A door, cut as a sector from a round bowl, turns on a hub about an upright axis. A roller outside the door pushes it open and shut through a channel, and this arm carries the channel.

Put the origin on the door's axis, x along the channel. The hub's top is flat from 78 to 110 mm radius, with a ring of 75 mm radius standing up inside it. It has M6 threads at (89, 18.9) and (89, 40.9). The door's top lies 16 mm below the hub's. The sector ends beside the arm, so beyond the hub the arm passes over a cover that does not turn, 23 mm below the hub's top.

The channel is bent from 4 mm sheet and runs from x = 170 to 262, centred on y = 29.9. It is screwed down from above with M6 at x = 190 and 242, and nothing may reach the roller, whose lower end passes 33 mm above the hub's top. The roller works between x = 187 and 245.

Turning the door takes 5 N m at most. Coolant mist; 500 a year.

The hub's top and the channel's floor can lie at nearly the same height, so a flat strip does the job with no bends. I cut it by laser from 6 mm S235, 183 mm long and 40 mm wide, and zinc plate it against the mist.

It starts at x = 79, just outside the hub's ring, and ends flush with the channel at 262. Two 6.6 mm holes take the hub's screws. With the roller at 245 mm the push is 5 / 0.245 = 20 N, 156 mm from those screws. That is 3.2 N m over their 22 mm spacing, or about 145 N each, which is little for M6.

The channel's two holes are tapped in the strip itself. Six millimetres give six turns of M6, so no nuts are needed underneath, where they would hang over the cover.

The part in FreeCAD (millimetres):

```python
"""Door arm. A flat arm on the door's hub, along x; the hub's top is at z = 166.

The roller rides on a swinging link, and DRUM is the place of the door's axis.
"""

from math import atan2, cos, degrees, dist, radians, sin
import FreeCAD as App
import Part
from FreeCAD import Vector


def polar(radius, angle, centre=(0, 0)):
    return (centre[0] + radius * cos(radians(angle)), centre[1] + radius * sin(radians(angle)))


def along(origin, angle, u, v):
    """The point u along a direction and v to its left."""
    return polar(v, angle + 90, polar(u, angle, origin))


def heading(a, b):
    return degrees(atan2(b[1] - a[1], b[0] - a[0]))


LINK_LENGTH = 340
LINK_ANGLE = 182  # the link's direction with the door open
FRONT_PIVOT = (-510, 35)
FRONT_KNUCKLE = polar(LINK_LENGTH, LINK_ANGLE, FRONT_PIVOT)
DOOR_ROLLER_AT = (190, 44)  # u, v
DRUM_OFFSET = (-92, 0)  # from FRONT_KNUCKLE, the link's far end
DRUM = (FRONT_KNUCKLE[0] + DRUM_OFFSET[0], FRONT_KNUCKLE[1] + DRUM_OFFSET[1])
DOOR_FLANGE_TOP = 166
DOOR_ROLLER = along(FRONT_PIVOT, LINK_ANGLE, *DOOR_ROLLER_AT)
CAM_ANGLE = -16
CAM_CHEEKS = (170, 262)
CAM_OFFSET = dist(DRUM, DOOR_ROLLER) * sin(radians(heading(DRUM, DOOR_ROLLER) - CAM_ANGLE))
ARM, ARM_START, ARM_WIDTH = 6, 79, 40  # the flat arm from the hub to the channel's end
ARM_SCREWS, CAM_SCREWS = [(89, CAM_OFFSET + v) for v in (-11, 11)], [(u, CAM_OFFSET) for u in (190, 242)]


def holes(places, d, low, high):
    return [Part.makeCylinder(d / 2, high - low, Vector(x, y, low)) for x, y in places]


ARM_TOP = DOOR_FLANGE_TOP + ARM

arm = Part.makeBox(
    CAM_CHEEKS[1] - ARM_START, ARM_WIDTH, ARM, Vector(ARM_START, CAM_OFFSET - ARM_WIDTH / 2, DOOR_FLANGE_TOP)
)
arm = arm.makeFillet(4, [e for e in arm.Edges if e.BoundBox.ZLength > ARM / 2])
arm = arm.cut(holes(ARM_SCREWS, 6.6, DOOR_FLANGE_TOP, ARM_TOP) + holes(CAM_SCREWS, 6, DOOR_FLANGE_TOP, ARM_TOP))

result = arm
Part.show(result)
```
